With the current off, an operator moves a stage's table by turning its 1 mm lead screw through the motor's rear shaft, and this is what the fingers hold. The shaft is 5 mm thick and stands 10 mm out of the motor, with a flat, 4.5 mm across, from 1 mm off the motor's face to its end. Two motor screws, 16.3 mm from the axis, must stay within reach of a 5 mm screwdriver, and nothing may come more than 15 mm from the axis; expect 0.1 N m by hand, dry rooms and 500 pieces a year.

Fingers want a large rim and the screwdriver wants a small one. At 19 mm across, 0.1 N m takes 0.1 / 0.0095 = 10.5 N at the rim, and the driver passes with 16.3 − 9.5 − 2.5 = 4.3 mm to spare.

I turn it from 6061 bar, which adds little inertia to the motor, and anodise it black. Sixty straight grooves, 0.25 mm deep, give grip; turning by one groove moves the table 1/60 mm.

Towards the motor the knob steps down to a 12 mm hub, 7 long, where an M3 set screw bears on the shaft's flat. A screw 4 mm long ends level with the hub, so nothing sticks out to catch a finger. The bore is 10 mm deep and the shaft enters 9, which leaves 1 mm between hub and motor. Overall length is 13.5 mm.

The model, in FreeCAD:

```python
"""Knob. The hub's end lies on z = 0, 1 mm off the motor's face, and z runs away from the motor."""

import FreeCAD as App
import Part
from FreeCAD import Vector

EDGE = 0.3  # broken edges and lead-ins
SLIP = 0.02  # a reamed hole that slides over its pin or shaft is this much over size
SHAFT_D = 5
KNOB_D = 19
KNOB_L = 13.5
KNOB_HUB_D = 12
KNOB_HUB_L = 7
KNOB_EDGE = 0.6
KNOB_BORE_L, KNOB_SET_Z, KNURLS, KNURL_DEEP = 10, 3.5, 60, 0.25  # depth of the bore


def rod(d, z0, z1):
    """A cylinder from z0 to z1."""
    return Part.makeCylinder(d / 2, z1 - z0, Vector(0, 0, z0))


def lead_in(d, size=EDGE):
    """A 45 degree chamfer in the mouth of a hole that runs up from z = 0."""
    return Part.makeCone(d / 2 + size, d / 2 - 0.1, size + 0.1)


head = rod(KNOB_D, KNOB_HUB_L, KNOB_L)
head = head.makeChamfer(KNOB_EDGE, [e for e in head.Edges if isinstance(e.Curve, Part.Circle)])

# straight knurl
r = KNOB_D / 2 + KNURL_DEEP
w = 2 * KNURL_DEEP
corners = [
    Vector(r - w, 0, KNOB_HUB_L),
    Vector(r, -w, KNOB_HUB_L),
    Vector(r + w, 0, KNOB_HUB_L),
    Vector(r, w, KNOB_HUB_L),
]
groove = Part.Face(Part.makePolygon(corners + corners[:1])).extrude(Vector(0, 0, KNOB_L))
head = head.cut([groove.rotated(Vector(0, 0, 0), Vector(0, 0, 1), i * 360 / KNURLS) for i in range(KNURLS)])

hub = rod(KNOB_HUB_D, 0, KNOB_HUB_L)
hub = hub.makeChamfer(EDGE, [e for e in hub.Edges if e.BoundBox.ZMax < EDGE])

knob = head.fuse(hub)
knob = knob.cut(rod(SHAFT_D + SLIP, 0, KNOB_BORE_L))
knob = knob.cut(lead_in(SHAFT_D))
knob = knob.cut(Part.makeCylinder(3 / 2, KNOB_HUB_D, Vector(0, 0, KNOB_SET_Z), Vector(0, 1, 0)))  # M3

result = knob
Part.show(result)
```
